Short crank that turns the jaw of a sack gripper. Two work side by side on each jaw.

- Datum: the jaw's axle, 25 mm across, structural steel.
- A pin, 16 mm across, joins both cranks to a pair of links. It lies 46 mm from the axle.
- The links' inner faces are 21.4 mm apart, and both cranks must fit between them and swing freely.
- The jaw turns 60° at each sack.
- Load: 122 N m on the jaw, shared by the two cranks. That is about 1.35 kN at the pin on each, nearly square to the crank.
- Any slack here lets the fingers sag under the sack.
- Sack dust and damp air.
- 800 a year, four to a gripper.

Slack is the enemy, so I weld the crank to the axle instead of keying it. That calls for a weldable steel: S355, laser cut from 9.53 mm plate. Two of them take 19.1 mm of the 21.4 mm between the links, which leaves a gap in the middle and 0.2 mm to each link.

The outline is two circles and their tangents: 22 mm radius round the axle, 15 mm round the pin. That leaves 9.5 mm of metal beside the axle for the weld, and 7 mm round the pin. Across the axle hole, 1.35 kN bends the crank at only about 25 MPa.

The axle hole is reamed to 25 mm first. The 16 mm pin holes are reamed after welding, through both cranks in one pass, because heat would pull them out of line. Zinc plating comes last.

The part in FreeCAD (millimetres):

```python
"""Jaw lever."""

import math
import FreeCAD as App
import Part
from FreeCAD import Vector

HUB_T, ADAPTER, RISER = 9, (250, 280, 12.7), (40, 32)
RAIL_H = 80
RAIL_TOP = -HUB_T - ADAPTER[2] - RISER[1]
RAIL_BOTTOM = RAIL_TOP - RAIL_H
END_PLATE_T = 9.53
JAW_X = -232
JAW_SHAFT = (25, 392)
BLOCK_H = 36.5
JAW_Z = RAIL_BOTTOM - END_PLATE_T - BLOCK_H
LEVER_T = 9.53
TOGGLE_PIN = 16
KNEE_AT = (62, 100)
TOGGLE_L = 50
TOGGLE_OVER = 2
CYLINDER_SLOPE = 39


def polar(radius, angle):
    return radius * math.cos(math.radians(angle)), radius * math.sin(math.radians(angle))


def egg(r0, r1, distance):
    """Two circles on x and their tangents."""
    angle = math.degrees(math.acos((r0 - r1) / distance))
    (ax, ay), (bx, by) = polar(r0, angle), polar(r1, angle)
    a_top, a_bottom = Vector(ax, ay, 0), Vector(ax, -ay, 0)
    b_top, b_bottom = Vector(distance + bx, by, 0), Vector(distance + bx, -by, 0)
    return Part.Face(Part.Wire([
        Part.Arc(a_top, Vector(-r0, 0, 0), a_bottom).toShape(),
        Part.LineSegment(a_bottom, b_bottom).toShape(),
        Part.Arc(b_bottom, Vector(distance + r1, 0, 0), b_top).toShape(),
        Part.LineSegment(b_top, a_top).toShape(),
    ]))


AXLE = Vector(JAW_X, JAW_Z, 0)
KNEE = AXLE + Vector(*polar(*KNEE_AT), 0)
LEVER_TIP = KNEE + Vector(*polar(TOGGLE_L, -(90 - TOGGLE_OVER) - CYLINDER_SLOPE), 0)
LEVER_R = (LEVER_TIP - AXLE).Length
LEVER_HOLES = [(LEVER_R, TOGGLE_PIN), (0, JAW_SHAFT[0])]

lever = egg(22, 15, LEVER_R).extrude(Vector(0, 0, LEVER_T))
for x, d in LEVER_HOLES:
    lever = lever.cut(Part.makeCylinder(d / 2, LEVER_T + 2, Vector(x, 0, -1)))

result = lever
Part.show(result)
```
